This piece hangs the front of a server slide on a 19 inch rack post. Distances run back from the post's front face and up or down from the slide's mid-height.

- Post: 2 to 3.2 mm sheet. Two pegs with 4 mm tails enter its holes at ±15.9 mm, 7.55 mm outside the opening's edge.
- Slide's outer member: 36 mm high, starts 74.5 mm back, its back 1.35 mm inside that edge. Rivet holes of 4.1 mm at ±11.5 mm, 93, 157, 221 and 285 mm back. A tab at mid-height, 79 to 85 mm back, is set with a punch through this piece.
- Spring leaf: 0.8 mm thick, riveted 49 and 62 mm back. Its tip, 13 mm wide and 3.4 mm back, springs out behind the post and is drawn in by a finger. Rivet tails stand 0.6 mm proud.
- An M4 screw's tip comes through 8 mm above or below mid-height, as far outside the opening's edge as the pegs.
- Load: 190 N vertical at the pegs.
- Height limit 44.45 mm; 200,000 a year.

Post, leaf and slide all meet here, so one pressing in 1.2 mm DC01, zinc plated, avoids a joint between flange and sleeve. At 200,000 a year it earns its forming die.

The flange is 43.5 mm high. Behind it a trough 38.8 mm wide runs back to 298 mm. Its walls rise beside the slide with about 0.2 mm of play, and eight countersunk holes take flush rivets.

Under 190 N the moment at the first rivets is 190 × 93 = 17,700 N·mm. The web stands on edge, with a modulus of 1.2 × 38.8² / 6 = 301 mm³, so it sees about 60 MPa. Sideways it is only a thin sheet, and that is its weak direction.

The leaf lies on a seat sunk into the back, which keeps the rivet tails inside the post's edge. A window, 15 mm wide at the tip, lets the leaf spring out and a finger draw it in. Two 4.5 mm holes clear the screw on either hand.

CAD program (FreeCAD, mm):

```python
"""Front bracket. Sleeve, stepped nose and flange are one pressing.

It is drawn lying on its back: x is the height from the slide's mid-height, y runs back from
the post's front face, and z runs from the outer member's back toward the server.
"""

import math

import FreeCAD as App
import Part
from FreeCAD import Vector

MEMBER = 1.0
BRACKET = 1.2
BRACKET_BEND = 1.2
PLAY = 0.15  # with one sheet thickness, the 1.35 from the outer member's back to the opening's edge
REAR_Z = -PLAY - BRACKET
PEG_PITCH, PEG_Z = 31.75, REAR_Z - 7.55
PEG_TAIL = 4
BIG_RIVET = 4
BIG_FLARE = 5.7
RIVET = 3
HEAD = 4.3
SLEEVE_RIVETS = [(x, 93 + 64 * i) for i in range(4) for x in (-11.5, 11.5)]
LEAF_RIVETS = (49, 62)


def mirrored(half):
    return [(-a, *rest) for a, *rest in reversed(half)] + half


STEP_Z = MEMBER - BRACKET
FRONT_STEPS = [(3, 21.75, STEP_Z), (5, 21.75, STEP_Z), (11, 19.4, STEP_Z), (14.5, 19.4, STEP_Z), (16.5, 19.4, -BRACKET), (31, 19.4, -BRACKET),
               (33, 19.4, STEP_Z), (72, 19.4, STEP_Z), (74, 19.4, -BRACKET), (298, 19.4, -BRACKET)]
WALL_TOP = [(0, 3.8), (15, 3.8), (20, 5.2), (300, 5.2)]
SEAT_Y, SEAT_W, SEAT_Z = (35, 69), 10, STEP_Z + MEMBER
SEAT_SLOPE = 1.2
# The last number of each corner is its radius
FRONT_FLANGE = mirrored([(21.75, 2, 0), (21.75, -15.5, 2.5)])
LEAF_WINDOW = mirrored([(7.5, 2.5, 0.8), (7.5, 10, 2), (5.5, 14, 2), (5.5, 36, 0.6)])
SLEEVE_HOLES = [(0, 82.5), (0, 289)]
NUT_X, SCREW_HOLE, SLEEVE_HOLE = 8, 4.5, 5


def centred(ys):
    return [(0, y) for y in ys]


def outline(corners):
    """A closed wire through the corners, each given as a point and its radius."""
    edges = []
    points = [point for point, _ in corners]
    bends = []
    for i, (corner, radius) in enumerate(corners):
        if not radius:
            bends.append((corner, None, corner))
            continue
        back = (points[i - 1] - corner).normalize()
        ahead = (points[(i + 1) % len(points)] - corner).normalize()
        half_angle = back.getAngle(ahead) / 2
        reach = radius / math.tan(half_angle)
        middle = corner + (back + ahead).normalize() * (radius / math.sin(half_angle) - radius)
        bends.append((corner + back * reach, middle, corner + ahead * reach))
    for i, (start, middle, end) in enumerate(bends):
        edges.append(Part.LineSegment(bends[i - 1][2], start).toShape())
        if middle is not None:
            edges.append(Part.Arc(start, middle, end).toShape())
    return Part.Wire(edges)


def prism(corners, direction):
    return Part.Face(outline(corners)).extrude(direction)


def rectangle(x, y, z, width, length, radius):
    """Corners of a rectangle centred on x, y."""
    return [(Vector(x + i * width / 2, y + j * length / 2, z), radius)
            for i, j in ((-1, -1), (1, -1), (1, 1), (-1, 1))]


def front_trough(inset):
    """The room above the front bracket's back (inset 0) or above its inside (inset BRACKET)."""
    r = BRACKET_BEND + BRACKET - inset
    sections = []
    for y, half, z in FRONT_STEPS:
        x, floor = half - inset, z + inset
        sections.append(outline([
            (Vector(-x, y, 12), 0),
            (Vector(-x, y, floor), r),
            (Vector(x, y, floor), r),
            (Vector(x, y, 12), 0),
        ]))
    trough = Part.makeLoft(sections, True, True)

    # the leaf's sunk seat
    width = SEAT_W + inset * 0.8
    length = SEAT_Y[1] - SEAT_Y[0] + inset * 0.8
    corner = 0.6 + inset * 0.4
    middle = sum(SEAT_Y) / 2
    top = outline(rectangle(0, middle, SEAT_Z + inset, width, length, corner))
    foot = outline(rectangle(0, middle, SEAT_Z + inset - SEAT_SLOPE,
                             width + 2 * SEAT_SLOPE, length + 2 * SEAT_SLOPE, corner + SEAT_SLOPE))
    seat = Part.makeLoft([foot, top], True, True)
    return trough.cut(seat)


def front_bend():
    outer = BRACKET_BEND + BRACKET
    profile = [
        (FRONT_STEPS[0][0], STEP_Z, 0),
        (0, STEP_Z, BRACKET_BEND),
        (0, -20, 0),
        (-BRACKET, -20, 0),
        (-BRACKET, STEP_Z + BRACKET, outer),
        (FRONT_STEPS[0][0], STEP_Z + BRACKET, 0),
    ]
    return prism([(Vector(-25, y, z), r) for y, z, r in profile], Vector(50, 0, 0))


def countersunk(position, direction, diameter, flare):
    """A 2 deep rivet hole with a 90 degree countersink at its start."""
    hole = Part.makeCylinder(diameter / 2, 2, position, direction)
    return hole.fuse(Part.makeCone(flare / 2, 0, flare / 2, position, direction))


flange = prism([(Vector(x, -5, z), r) for x, z, r in FRONT_FLANGE], Vector(0, 10, 0))
above_walls = prism(
    [(Vector(-25, y, z), 0) for y, z in WALL_TOP + [(300, 20), (0, 20)]], Vector(50, 0, 0)
)
leaf_window = prism([(Vector(x, y, -20), r) for x, y, r in LEAF_WINDOW], Vector(0, 0, 40))
reliefs = [
    prism(
        rectangle(x, (BRACKET_BEND + FRONT_STEPS[0][0]) / 2, -20,
                  12, FRONT_STEPS[0][0] - BRACKET_BEND, 0.6),
        Vector(0, 0, 40),
    )
    for x in (-25, 25)
]

bracket = front_bend().common(flange).fuse(front_trough(0))
for tool in [front_trough(BRACKET), above_walls, leaf_window] + reliefs:
    bracket = bracket.cut(tool)

holes = [Part.makeCylinder(SLEEVE_HOLE / 2, 40, Vector(x, y, -20)) for x, y in SLEEVE_HOLES]

# Rivet holes, countersunk from below in the sleeve and from above in the leaf's seat
for x, y in SLEEVE_RIVETS:
    holes.append(countersunk(Vector(x, y, -BRACKET), Vector(0, 0, 1), BIG_RIVET + 0.1, BIG_FLARE))
for x, y in centred(LEAF_RIVETS):
    holes.append(countersunk(Vector(x, y, SEAT_Z + BRACKET), Vector(0, 0, -1), RIVET + 0.1, HEAD))

for x, radius in [
    (-PEG_PITCH / 2, PEG_TAIL / 2 + 0.05),
    (PEG_PITCH / 2, PEG_TAIL / 2 + 0.05),
    (-NUT_X, SCREW_HOLE / 2),  # room for the shipping screw's tip
    (NUT_X, SCREW_HOLE / 2),
]:
    holes.append(Part.makeCylinder(radius, BRACKET, Vector(x, 0, PEG_Z), Vector(0, -1, 0)))

for hole in holes:
    bracket = bracket.cut(hole)

result = bracket.removeSplitter()
Part.show(result)
```
